A vacuum interrupter for 12 kV has a housing of two ceramic tubes, end to end. The ring wanted here joins them and carries two thin metal shields that hang inside, one in each tube.

- Ceramics: 88 mm outside, 76 mm bore, flat ends with 0.5 mm chamfers. Both must sit on one axis, with a vacuum-tight joint to the ring that lasts for life.
- Shields: stainless steel 304L, 72 mm outside, 1 mm wall. Each needs centring and an end stop at the ring.
- A contact of 56 mm diameter moves through the ring on the same axis and must stay well clear of it.
- Nothing may stand out beyond the ceramics, because a rubber sleeve fits closely over them.
- The ring passes through a vacuum furnace at brazing heat and cools together with the ceramics.
- Quantity: 6,000 a year.

The joint to the ceramic decides the material. A metal that shrinks more than alumina would strain the brazed seam as it cools, so I use Kovar, which shrinks about as the ceramic does. The ring is turned from tube, one side in each chucking.

A flat flange, 2 mm thick and 88 mm outside, lies between the ceramics. Inside their chamfers it gives each a sealing face (88 - 76)/2 - 1 = 5 mm wide.

A collar reaches 4 mm into each tube. Its outside of 75 mm leaves 0.5 mm all round in the ceramic's bore, and its inside of 72.8 mm leaves 0.4 mm round the shields. That places the ceramics only roughly: each can lie 0.5 mm off the axis, the two up to 1 mm from each other, and the flange then stands out by 0.5 mm. So a jig round the outside must hold both tubes and the flange in line while they are brazed.

The shields need that room in the furnace. Between 20 and 800 °C stainless steel grows by about 18.5 millionths per degree and Kovar by about 10, which makes 72 x 780 x 0.0000085 = 0.48 mm in diameter. In a closer collar of 72.2 mm, with only 0.2 mm free, the shields would jam and strain it. At 72.8 mm the 0.4 mm round the shields when cold shrinks to about 0.16 mm when hot, and the collar's wall is (75 - 72.8)/2 = 1.1 mm. A shield that lies 0.4 mm off the axis is still (70 - 56)/2 - 0.4 = 6.6 mm from the contacts.

Between the shields the flange runs inward to 68 mm. This lip covers the whole 1 mm wall of each shield as its stop, and still stays (68 - 56)/2 = 6 mm from the contacts.

CAD program (FreeCAD, mm):

```python
"""Centre ring."""

import FreeCAD as App
import Part
from FreeCAD import Vector

CERAMIC_D = 88
CERAMIC_BORE = 76
RING_T = 2
RING_COLLAR = 4
RING_BORE = 68
SHIELD_D = 72
SHIELD_PLAY = 0.8  # in diameter: at brazing heat the steel shields outgrow the Kovar by 0.48


def tube(outside, inside, length, base=Vector(0, 0, 0)):
    sleeve = Part.makeCylinder(outside / 2, length, base)
    return sleeve.cut(Part.makeCylinder(inside / 2, length, base))


ring = tube(CERAMIC_D, RING_BORE, RING_T)
collar = tube(CERAMIC_BORE - 1, SHIELD_D + SHIELD_PLAY, RING_T + 2 * RING_COLLAR, Vector(0, 0, -RING_COLLAR))

result = ring.fuse(collar).removeSplitter()
Part.show(result)
```
